- Carries a robot's power board and battery switchgear on the back of its column. Datum: the board's middle, x sideways, y downward.
- Column side: four M4 posts at x ±25, y ±42.
- Board: 140 × 100 mm, on M3 posts at x ±64, y ±44.
- Five switchgear units in a row at y 88: x −84, −48, −6, 30 and 72. Each has two M4 screws, at y 61 and 115; the widest unit is 48 mm.
- A shroud narrows upward; at y −54 it leaves 80 mm to each side.
- All screws are driven from the front, as the back is out of reach.
- Load: about 1 kg, and 30 N from a hand on the switch at x 72.
- Indoors; 600 a year.

One flat plate can take everything, so there are no bends. It is laser cut from 4 mm 5052 aluminium.

The outline follows the shroud. Beside the board it is 144 mm wide, 8 mm inside the limit at each side. Below, it flares at 45° to 200 mm, which leaves the outer units' screws at least 16 mm to the side edge and 8 mm to the bottom one. It runs from y −54 to 123, and all corners are rounded by 6 mm.

Since the back cannot be reached, the plate takes clinch nuts: four M3 in 4.2 mm holes for the board's posts, and ten M4 in 5.4 mm holes for the switchgear. Four 4.5 mm holes fit the column's posts.

The switch hangs 46 mm below the nearest post and 47 mm outside it, so a 30 N push there has a lever of 66 mm and gives 2.0 N m. If only a strip as wide as the switch, 48 × 4 mm, carried this over that post to the opposite one, 98 mm further on, it would see 15 MPa, against about 160 MPa at yield, and the switch would give 0.4 mm. The plate is much wider, so it hardly springs when the switch is turned.

The part in build123d (millimetres):

```python
"""Electronics tray. It stands off the back of the column; its face lies on z = 0."""

from build123d import *

CLEAR = {3: 3.4, 4: 4.5, 5: 5.5, 6: 6.6, 8: 9}  # clearance holes, ISO 273
CLINCH = {3: (4.2, 6.3, 1.5), 4: (5.4, 7.9, 2)}  # hole, body, height
COLUMN = 80
TRAY_Z = 354
TRAY_T = 4
TRAY_POST = 8
TRAY_SCREWS = (50, 84)
TRAY = [(72, -54), (72, 20), (100, 48), (100, 123)]  # half of its outline
POWER_SCREWS = (128, 88)
CONTACTOR = dict(body=(36, 42, 32), ears=64, screws=(0, 54), screw=4)
FUSE_HOLDER = dict(body=(24, 44, 16), ears=64, screws=(0, 54), screw=4)
ISOLATOR = dict(body=(48, 42, 32), ears=64, screws=(0, 54), screw=4)
EAR_T = 2.5
SWITCHGEAR_Y, ISOLATOR_X, CONTACTOR_X, FUSE_X = 88, 72, (-6, -48), (30, -84)  # contactors and fuses: main, charge
SIDES = (1, -1)


def at(x, y, z, axis=(0, 0, 1), x_dir=None):
    """A place whose z points along axis."""
    return Location(Plane((x, y, z), x_dir=x_dir, z_dir=axis))


def grid(dx, dy, middle=(0, 0)):
    """The corners of a rectangle; two points if one side is 0."""
    return sorted({(middle[0] + i * dx / 2, middle[1] + j * dy / 2) for i in SIDES for j in SIDES})


POWER_HOLES = grid(*POWER_SCREWS)
TRAY_FACE = at(0, COLUMN / 2 + TRAY_POST + TRAY_T, TRAY_Z, (0, 1, 0), (1, 0, 0))
ISOLATOR_PLACE = TRAY_FACE * Pos(ISOLATOR_X, SWITCHGEAR_Y)
CONTACTORS, FUSES = ([TRAY_FACE * Pos(x, SWITCHGEAR_Y) for x in row] for row in (CONTACTOR_X, FUSE_X))


def ear_screws(box, *places):
    return [place * Pos(x, y, EAR_T) for place in places for x, y in grid(*box["screws"])]


def plan(places):
    return [(p.position.X, p.position.Y) for p in places]


SWITCHGEAR_SCREWS = ear_screws(ISOLATOR, ISOLATOR_PLACE) + ear_screws(CONTACTOR, *CONTACTORS) + ear_screws(FUSE_HOLDER, *FUSES)
TRAY_NUTS = {3: POWER_HOLES, 4: plan(TRAY_FACE.inverse() * place for place in SWITCHGEAR_SCREWS)}

with BuildPart() as tray:
    with BuildSketch() as outline:
        Polygon(*TRAY, *[(-x, y) for x, y in TRAY[::-1]], align=None)
        fillet(outline.vertices(), 6)
    extrude(amount=-TRAY_T)
    for d, holes in ((CLEAR[4], grid(*TRAY_SCREWS)), (CLINCH[3][0], TRAY_NUTS[3]), (CLINCH[4][0], TRAY_NUTS[4])):
        with Locations(*holes):
            Hole(d / 2)

result = tray.part
```
